The fixed base of a robot arm houses its waist drive. 20 a year, outdoors. z = 0 is the top face, with a 76 mm turntable turning just above.

From the top go in: a reducer, 62 mm diameter, 20.5 mm deep, with six M3 screws on 56 mm reaching 7.7 mm further; a stator, 50 mm diameter, its 10 mm stack ending at z = −35.5 and its coils at −39.5; and a rotor bearing 16 × 5 at z = −40.5. From below goes a 39 mm driver board on two M2 screws on 33 mm, with 4.5 mm of parts above it. Motor leads reach it at 180°, radius 10.2.

Underneath is an 84 mm square foot: four M5 on 60 mm, the first at 45°, and two 4 mm dowels on the same circle, at 160° and 340°. Leads of 4 and 3 mm leave at the bottom, at 0° and 90°. A cable cover needs two M3 at 0°, z = −30 and −46.

Turntable pins run at radius 34.3, and hang from z = 6 down to z = 1. A fixed 4 mm pin at 180° must stop them against 37 N m.

Reducer, stator and rotor bearing share one axis, so I turn the column from solid 6061 and bore all three seats from the top in one clamping. It is 76 mm across, flush with the turntable, and 57.5 mm high.

The bores step down: 62.05 mm for the reducer, 50.05 mm for the stator with a ledge at z = −35.5, then a 15.99 mm press seat for the bearing in a 6 mm web. A 4.8 mm hole in the web passes the motor leads. Below it, a 28 mm recess clears the board's parts and a 40 mm pocket takes the board.

The reducer leaves a 7 mm wall, which has room for the stop pin, pressed 7 mm deep as drawn. At 37 N m it takes 37,000 / 34.3 = 1,080 N, or 86 N/mm² in shear. Bending is harder on it: the push lands 3 mm above the face, which makes 1,080 × 3 / 6.28 = 516 N/mm², so the pin must be a hardened one. At the hole's mouth it presses on the aluminium with 1,080 × (4 × 7 + 6 × 3) / (4 × 7²) = 253 N/mm², but 6061-T6 is guaranteed to yield no earlier than 240 only, so the hole may widen and the pin work loose. The hole must become 11 mm deep, for a 4 × 16 pin that stands as high as this one: that brings the pressure down to 1,080 × (4 × 11 + 6 × 3) / (4 × 11²) = 138 N/mm².

Two notches in the bottom face, as wide as their leads, let the cables out; the foot closes them. The M5 threads are 12 mm deep.

CAD program (FreeCAD, mm):

```python
"""Arm column."""

import math
import FreeCAD as App
import Part
from FreeCAD import Vector

STEP = 1.2
COLUMN_D = 76
FOOT_PCD, FOOT_DOWEL, FOOT_DOWEL_BEARING = 60, (4, 16), 160
WAIST_STOP_R = 34.3
WAIST_DOWEL = (4, 12)
WAIST_DOWEL_SUNK = 7
MOTOR_OD, MOTOR_STACK, MOTOR_LENGTH = 50, 10, 18
DRIVE_BODY, DRIVE_SUNK, DRIVE_SCREWS = 20.5, 62, 6  # sunk: the diameter of a reducer that has no flange
WEB_T = 6
POCKET_D = 40
LEDGE_D = 28
LEDGE = 4.5
POCKET = 6.5
JOINT_BOARD_PCD = 33
LEAD_HOLE = (11.5, 4.8)
ROTOR_BEARING = (8, 16, 5)
WEB_HOLE = 13
MAST_LEAD = 4
ARM_LEAD = 3
PITCH = {2: 0.4, 3: 0.5, 4: 0.7, 5: 0.8, 6: 1, 8: 1.25}
TIGHT = 0.02
X = Vector(1, 0, 0)
Z = Vector(0, 0, 1)


def polar(r, bearing, z=0):
    a = math.radians(bearing)
    return Vector(r * math.cos(a), r * math.sin(a), z)


def ring_of(pcd, count, z, start=0):
    """Points on a bolt circle about z."""
    return [polar(pcd / 2, start + 360 * k / count, z) for k in range(count)]


def drilled(shape, d, depth, point, way=Z):
    """Drill into a face at a point; way points out of the face."""
    return shape.cut(Part.makeCylinder(d / 2, depth, point, -way))


def tapped(shape, m, depth, point, way=Z):
    shape = drilled(shape, m, depth, point, way)
    return drilled(shape, m - PITCH[m], depth + 2 * PITCH[m], point, way)


def bored(shape, d, depth, point, way=Z, lead_in=0.5):
    shape = drilled(shape, d, depth, point, way)
    return shape.cut(Part.makeCone(d / 2 + lead_in, d / 2 - lead_in, 2 * lead_in, point, -way))


def turned(*corners):
    """A solid turned about z from a closed outline through (radius, z) corners."""
    points = [Vector(r, 0, z) for r, z in corners]
    face = Part.Face(Part.makePolygon(points + points[:1]))
    return face.revolve(Vector(0, 0, 0), Z, 360)


STACK_Z = -DRIVE_BODY - 1 - (MOTOR_LENGTH + MOTOR_STACK) / 2  # the stator's rear face
WEB_Z = -DRIVE_BODY - 2 - MOTOR_LENGTH
BOARD_Z = WEB_Z - WEB_T - LEDGE
HOUSING_L = POCKET - BOARD_Z


def bore_joint(shape, length):
    """Seats for reducer, stator, rotor bearing and driver board."""
    bore = MOTOR_OD / 2 + 0.025
    bearing, floor = (ROTOR_BEARING[1] - TIGHT / 2) / 2, WEB_Z - ROTOR_BEARING[2]
    case, shoulder = DRIVE_SUNK / 2 + 0.025, -DRIVE_BODY
    shape = shape.cut(turned(
        (0, 0),
        (case + 0.5, 0),
        (case, -0.5),
        (case, shoulder),
        (bore + 0.5, shoulder),
        (bore, shoulder - 0.5),
        (bore, STACK_Z),
        (bore - STEP, STACK_Z),
        (bore - STEP, WEB_Z),
        (bearing + 0.3, WEB_Z),
        (bearing, WEB_Z - 0.3),
        (bearing, floor),
        (WEB_HOLE / 2, floor),
        (WEB_HOLE / 2, WEB_Z - WEB_T),
        (LEDGE_D / 2, WEB_Z - WEB_T),
        (LEDGE_D / 2, BOARD_Z),
        (POCKET_D / 2, BOARD_Z),
        (POCKET_D / 2, 0.5 - length),
        (POCKET_D / 2 + 0.5, -length),
        (0, -length),
    ))
    for p in ring_of(DRIVE_SUNK - 6, DRIVE_SCREWS, shoulder, 180 / DRIVE_SCREWS):
        shape = tapped(shape, 3, 9, p)
    for p in ring_of(JOINT_BOARD_PCD, 2, BOARD_Z, 90):
        shape = tapped(shape, 2, 5, p, -Z)
    return drilled(shape, LEAD_HOLE[1], WEB_T, Vector(-LEAD_HOLE[0], 0, WEB_Z - WEB_T), -Z)


POD_SCREWS = [(0, -30), (0, -46)]  # across, down from the column's top
COLUMN_LEADS = [(0, MAST_LEAD), (90, ARM_LEAD)]  # bearing, size
WAIST_STOP = polar(WAIST_STOP_R, 180)


def make_arm_column():
    length = HOUSING_L
    r = COLUMN_D / 2
    column = turned((0, -length), (r - 0.5, -length), (r, 0.5 - length), (r, -0.5), (r - 0.5, 0), (0, 0))
    column = bore_joint(column, length)
    for p in ring_of(FOOT_PCD, 4, -length, 45):
        column = tapped(column, 5, 12, p, -Z)
    for p in ring_of(FOOT_PCD, 2, -length, FOOT_DOWEL_BEARING):  # through the foot, into the column
        column = bored(column, FOOT_DOWEL[0], 7, p, -Z, 0.3)
    column = drilled(column, WAIST_DOWEL[0] - TIGHT, WAIST_DOWEL_SUNK, WAIST_STOP)
    for y, z in POD_SCREWS:
        column = tapped(column, 3, 7 + 1, Vector(r + 1, y, z), X)  # starts 1 mm clear of the round side
    for bearing, d in COLUMN_LEADS:
        notch = Part.makeBox(r, d, d, Vector(15, -d / 2, -length))
        column = column.cut(notch.rotated(Vector(0, 0, 0), Z, bearing))
    return column


result = make_arm_column()
Part.show(result)
```
